Small screw-in nozzle that turns fire water into fine mist. Each should pass 5.5 l/min at 16 bar.

It screws into a G 1/8 thread, either through a 6 mm stainless wall or into a 16 mm deep socket, and seals with thread sealant. Its neighbours stand 33 mm apart, and the crew must be able to change it with a common spanner. The water is strained but not clean, and the outside sees soot and heat. There are 80 on each vehicle, so 3,200 a year, and each must be cheap.

At 3,200 a year this is bar work. I turn it from 16 mm hexagon bar in 303, the free-cutting stainless, since it needs small drilled holes and no welding.

Two jets that collide make mist without a swirl insert. Each hole is 1.2 mm. At 16 bar water leaves at 57 m/s, so 2 × 1.13 mm² × 57 m/s × 0.72 gives 5.5 l/min; the factor 0.72 is to be tested.

The tip has a shallow dish left by a common 118° drill, whose flanks slope at 31°. The jets are drilled at 31° to the axis, square to those flanks, so the small drill does not wander. They meet 0.7 mm ahead of the tip. A 5 mm bore from behind leaves the jet holes only about 1.6 mm long. An undercut behind the thread lets the hexagon seat flat.

The model, in CadQuery:

```python
"""Mist nozzle. Seats on z = 0, in thread sealant; the water comes from -z. Its two jets meet just ahead of the tip and break into mist: 5.5 l/min at 16 bar."""

import math
import cadquery as cq

G18 = (9.73, 0.907)
JET_D, JET_R, JET_ANGLE, JET_DISH = 1.2, 0.9, 31, 4.6
SIDES = (-1, 1)


def sin(degrees):
    return math.sin(math.radians(degrees))


def cos(degrees):
    return math.cos(math.radians(degrees))


def tan(degrees):
    return math.tan(math.radians(degrees))


def turned(*points):
    """Revolves (radius, z) points about z."""
    return cq.Workplane("XZ").polyline(points).close().revolve(360, (0, 0), (0, 1))


JET_APEX = 14 - JET_DISH / 2 * tan(JET_ANGLE)
JETS = [(cq.Vector(s * JET_R, 0, JET_APEX + JET_R * tan(JET_ANGLE)), cq.Vector(s * sin(JET_ANGLE), 0, -cos(JET_ANGLE))) for s in SIDES]  # mouth, way in

r = G18[0] / 2
nozzle = (
    cq.Workplane("XY")
    .polygon(6, 16 / cos(30))
    .extrude(8)
    .union(turned((0, -7), (r - 0.8, -7), (r, -6.2), (r, -1.5), (r - 0.8, -1.5), (r - 0.8, 0), (7, 0), (7, 11), (4, 14), (0, 14)))
    .cut(turned((0, JET_APEX), (JET_DISH / 2, 14), (0, 14)))
    .cut(cq.Workplane("XY", origin=(0, 0, -7)).circle(5 / 2).extrude(JET_APEX + 6.2))
)
for mouth, way in JETS:
    plane = cq.Plane(origin=mouth - way * 0.3, xDir=(0, 1, 0), normal=way)
    nozzle = nozzle.cut(cq.Workplane(plane).circle(JET_D / 2).extrude(2.3))

result = nozzle
```
